- Middle gear of a two-stage drive. It takes torque from a worm and passes it to a steel pinion on the same axis.
- Datum: face of the case's boss, on the gear's axis; the lid's boss faces it at 14.65 mm.
- Axle: a fixed 3 mm steel pin through both bosses.
- Worm: single start, right-handed, normal module 0.8, pitch diameter 6 mm, lead angle 7.7°. Its axis is 17.5 mm from the pin, at height 11.7 mm. Reduction 36:1.
- Pinion: 11 teeth, module 1, 13.7 mm over the tips, bore 5.6 mm, from height 0.4 to 12 mm. It must not slip.
- The pinion's mate fills heights 0.4 to 8.2 mm. Higher up, a bearing boss limits the radius to 16 mm.
- 0.38 N m at 261 rpm, 0.53 N m at peak; greased. The drive is needed 100,000 times a year.

Acetal runs well on a steel pin and against a metal worm, so wheel and bearing can be one piece. I mould it over the pinion. The plastic grips 2.8 mm of the pinion's tooth ends, which key and centre it, and runs on through its bore as a sleeve. The sleeve's bore is reamed to 3.05 mm for the 3 mm pin.

The wheel has 36 teeth on a 29.1 mm pitch diameter, 5 mm wide, and starts 1 mm above the pinion's mate. The teeth slant by 7.7° to lie along the worm's thread. That slant would not draw straight from a mould, so a plain wheel is moulded and the teeth are hobbed on it, true to the reamed bore.

At peak they bear about 37 N: 37 / (5 x 0.8 x 0.38) = 24 MPa by Lewis. A relief under the wheel leaves a 2.2 mm web between hub and rim. End play between the bosses is 0.25 mm.

The model, in build123d:

```python
"""Cluster gear. Moulded over the pinion, and through it as the sleeve that runs on the pin. The worm wheel's teeth slant with the worm's thread, right-handed.
stock: the moulded blank, with a plain wheel and so much left in the bore.
The face of the case's boss, from which the brief measures heights, lies at z = 26."""

import math
from build123d import *

DRAFT = 0.6
SPUR_M = 1
PINION_TEETH = 11
SHIFT = 0.35
BACKLASH = 0.08
WORM_M, WHEEL_TEETH, WORM_D = 0.8, 36, 6                                    # normal module
HELIX = math.degrees(math.asin(WORM_M / WORM_D))                            # the worm's lead angle, and the slant of the wheel's teeth
WHEEL_M = WORM_M / math.cos(math.radians(HELIX))
WHEEL_D = WHEEL_M * WHEEL_TEETH
PINION_Z = (26.4, 38)
WHEEL_Z = (35.2, 40.2)
CLUSTER_FOOT = 26.1
CLUSTER_TOP = 40.5
CLUSTER_HUB_D = 17
SLEEVE_D = 5.6
CLUSTER_BORE = 3.05
ON_FLOOR = (Align.CENTER, Align.CENTER, Align.MIN)


def tan(angle):
    return math.tan(math.radians(angle))


def sin(angle):
    return math.sin(math.radians(angle))


def cos(angle):
    return math.cos(math.radians(angle))


def polar(radius, angle):
    return radius * cos(angle), radius * sin(angle)


def half_section(points, blends=()):
    """A section in r, z; blends: (radius, corners)."""
    with BuildSketch(Plane.XZ) as section:
        Polygon(*points, align=None)
        for radius, corners in blends:
            fillet([v for v in section.vertices() if any(math.dist((v.X, v.Y), p) < 1e-6 for p in corners)], radius)
    return section.sketch


def turned(points, blends=()):
    with BuildPart() as part:
        revolve(half_section(points, blends), Axis.Z)
    return part.part


def peg(d, root, tip, draft=DRAFT):
    """A boss or a core pin: d across at its tip, wider toward its root."""
    return turned([(0, root), (d / 2 + abs(tip - root) * tan(draft), root), (d / 2, tip), (0, tip)])


def band(inner, outer, root, tip):
    """A round wall, drafted on both faces."""
    lean = abs(tip - root) * tan(DRAFT)
    return turned([(inner - lean, root), (outer + lean, root), (outer, tip), (inner, tip)])


def teeth(module, count, shift=0, turn=0):
    """Involute teeth of 20 degrees; one tooth lies at the angle turn."""
    pitch = module * count / 2
    base, tip, root = pitch * cos(20), pitch + module * (1 + shift), pitch - module * (1.25 - shift)
    involute = lambda r: math.degrees(math.sqrt((r / base) ** 2 - 1) - math.acos(base / r))
    half = math.degrees((module * (math.pi / 2 + 2 * shift * tan(20)) - BACKLASH) / (2 * pitch)) + involute(pitch)
    start = max(base, root + 0.2 * module)
    flank = [(r, half - involute(r)) for r in (start, 0.55 * start + 0.45 * tip, tip)]
    with BuildSketch() as outline:
        with BuildLine():
            for k in range(count):
                at, step = turn + 360 * k / count, 360 / count
                ThreePointArc(*[polar(r, at - a) for r, a in flank])
                Line(polar(tip, at - flank[2][1]), polar(tip, at + flank[2][1]))
                ThreePointArc(*[polar(r, at + a) for r, a in flank[::-1]])
                Polyline(polar(start, at + flank[0][1]), polar(root, at + step / 2 - (step / 2 - flank[0][1]) * 0.7),
                         polar(root, at + step / 2 + (step / 2 - flank[0][1]) * 0.7), polar(start, at + step - flank[0][1]))
        make_face()
    return outline.sketch


def make_pinion():
    """Sintered steel; the cluster gear shrinks onto the ends of its teeth, which key and centre it."""
    with BuildPart() as pinion:
        with BuildSketch(Plane.XY.offset(PINION_Z[0])):
            add(teeth(SPUR_M, PINION_TEETH, SHIFT))
            Circle(SLEEVE_D / 2, mode=Mode.SUBTRACT)
        extrude(amount=PINION_Z[1] - PINION_Z[0])
    return pinion.part


def pin_hole(d, stock, mouth, end):
    """A reamed hole for the gear pin, with its lead-in; with stock, as moulded."""
    way, r = math.copysign(1, end - mouth), d / 2 - stock
    flare = stock and abs(end - mouth) * tan(DRAFT)
    return turned([(0, mouth), (d / 2 + 0.3, mouth), (r + flare, mouth + way * (0.3 + stock - flare)), (r, end), (0, end)])


stock = 0

low, high = WHEEL_Z
twist = math.degrees((high - low) * tan(HELIX) / WHEEL_D)
with BuildPart() as gear:
    if stock:
        add(peg(WHEEL_D + 2 * WORM_M - 0.08, high, low))
    else:
        loft([teeth(WHEEL_M, WHEEL_TEETH, turn=way * twist).moved(Pos(0, 0, z)) for z, way in ((low, -1), (high, 1))], ruled=True)
    add(band(CLUSTER_HUB_D / 2, WHEEL_D / 2 - 3, low, high - 2.2), mode=Mode.SUBTRACT)
    add(peg(CLUSTER_HUB_D, high, CLUSTER_TOP))
    with Locations((0, 0, CLUSTER_FOOT)):
        Cylinder(SLEEVE_D / 2, low - CLUSTER_FOOT, align=ON_FLOOR)
    add(make_pinion(), mode=Mode.SUBTRACT)
    add(pin_hole(CLUSTER_BORE, stock, CLUSTER_FOOT, CLUSTER_TOP), mode=Mode.SUBTRACT)

result = gear.part
```
